- Floor of a sheet-steel wall cabinet with a front door. Datum: x = 0 at mid-width, y = 0 on the door's outer face, z = 0 under the floor.
- It closes the space between the side walls (inner faces at x = ±298.5 mm) and the back wall (y = 418.5).
- Each side wall has a front face at y = 20 and a sealing lip with its edge at y = 5.5. The floor continues both between x = ±278.5, with the lip's middle at z = 23.75. The lip presses the door's foam by 2 mm.
- The door's lower rim lies at z = 2 to 3.5 and reaches back to y = 16.
- All 24 single-core power cables and five earth and control cables enter through a gland plate. Its gasket is 548 × 340 outside and 504 × 296 inside, centred on y = 246.
- A door stay's bracket, 36 wide at x = 30, needs an upright face at y = 21.5 and pulls about 130 N.
- Indoors, 40 °C, IP54. 600 a year.

The floor has to carry the cable entry and complete the door's seal along the bottom, so I make both from one sheet.

- **Material:** 1.5 mm DC01, laser cut and folded with 1.5 mm inside radii, then powder coated once it is welded in. At 600 a year this needs no tooling.
- **Gutter and lip:** the front edge turns up to 24.5 mm, then forward to y = 5.5. The upright stands 4 mm behind the door's rim, so water in front of the seal drains out through the gap. Its back gives the stay bracket its face.
- **Corners:** the fold is 556.6 mm long, which leaves 0.2 mm at each end for the weld. Reliefs 1.5 mm wide free the bend from the flat corners, which run on to the side walls. Left open, each relief would be a hole of 1.5 × 3 mm into the cabinet behind the seal, which IP54 doesn't allow, so the corner welds run on and fill both before the cabinet is coated. The holes are no wider than the sheet is thick, so the weld can bridge them.
- **Opening:** one hole of 504 × 296 mm takes every core. The currents of each circuit then sum to about zero inside the steel edge, which would heat up round a single core. The gasket's rear edge comes to y = 416, so it still lies flat 2.5 mm from the back wall.

CAD program (FreeCAD, mm):

```python
"""Floor."""

import FreeCAD as App
import Part
from FreeCAD import Vector

WIDTH = 600
BODY_DEPTH = 400
SHEET = 1.5  # body and door; also their inside bend radius
BODY_FRONT = 20
BODY_BACK = BODY_FRONT + BODY_DEPTH
GUTTER, LIP_EDGE = 23, 5.5  # wall to the sealing lip; y of the lip's edge
SEAM = 0.2  # gap at welded corners
ENTRY_Y, ENTRY_W, ENTRY_D, ENTRY_R = 246, 504, 296, 6  # cable opening in the floor


def span(x0, x1, y0, y1, radius=0):
    """A rectangle of sheet on the floor, by its edges."""
    plate = Part.makeBox(x1 - x0, y1 - y0, SHEET, Vector(x0, y0, 0))
    if radius:
        plate = plate.makeFillet(radius, [e for e in plate.Edges if e.BoundBox.ZLength > SHEET / 2])
    return plate


def folded(points, inner, outer, length, t):
    """A strip along x with the section points (y, z), its bends rounded with an inside radius of its thickness."""
    corners = [Vector(-length / 2, y, z) for y, z in points]
    strip = Part.Face(Part.makePolygon(corners + corners[:1])).extrude(Vector(length, 0, 0))
    for places, radius in ((inner, t), (outer, 2 * t)):
        middles = [Vector(0, y, z) for y, z in places]
        edges = [e for e in strip.Edges if any(e.CenterOfMass.distanceToPoint(m) < 0.01 for m in middles)]
        strip = strip.makeFillet(radius, edges)
    return strip


opening = True

half = WIDTH / 2 - GUTTER + SHEET - SEAM
panel = span(SHEET - WIDTH / 2, WIDTH / 2 - SHEET, BODY_FRONT + SHEET, BODY_BACK - SHEET, SHEET)
panel = panel.cut(span(-half - SHEET, half + SHEET, BODY_FRONT, BODY_FRONT + 3 * SHEET))  # bend reliefs, which the corner welds fill
if opening:
    panel = panel.cut(span(-ENTRY_W / 2, ENTRY_W / 2, ENTRY_Y - ENTRY_D / 2, ENTRY_Y + ENTRY_D / 2, ENTRY_R))

wall_back, lip_top = BODY_FRONT + SHEET, GUTTER + SHEET
flange = folded(
    [
        (2 * BODY_FRONT, 0),
        (BODY_FRONT, 0),
        (BODY_FRONT, GUTTER),
        (LIP_EDGE, GUTTER),
        (LIP_EDGE, lip_top),
        (wall_back, lip_top),
        (wall_back, SHEET),
        (2 * BODY_FRONT, SHEET),
    ],
    inner=[(wall_back, SHEET), (BODY_FRONT, GUTTER)],
    outer=[(BODY_FRONT, 0), (wall_back, lip_top)],
    length=2 * half,
    t=SHEET,
)

result = panel.fuse(flange).removeSplitter()
Part.show(result)
```
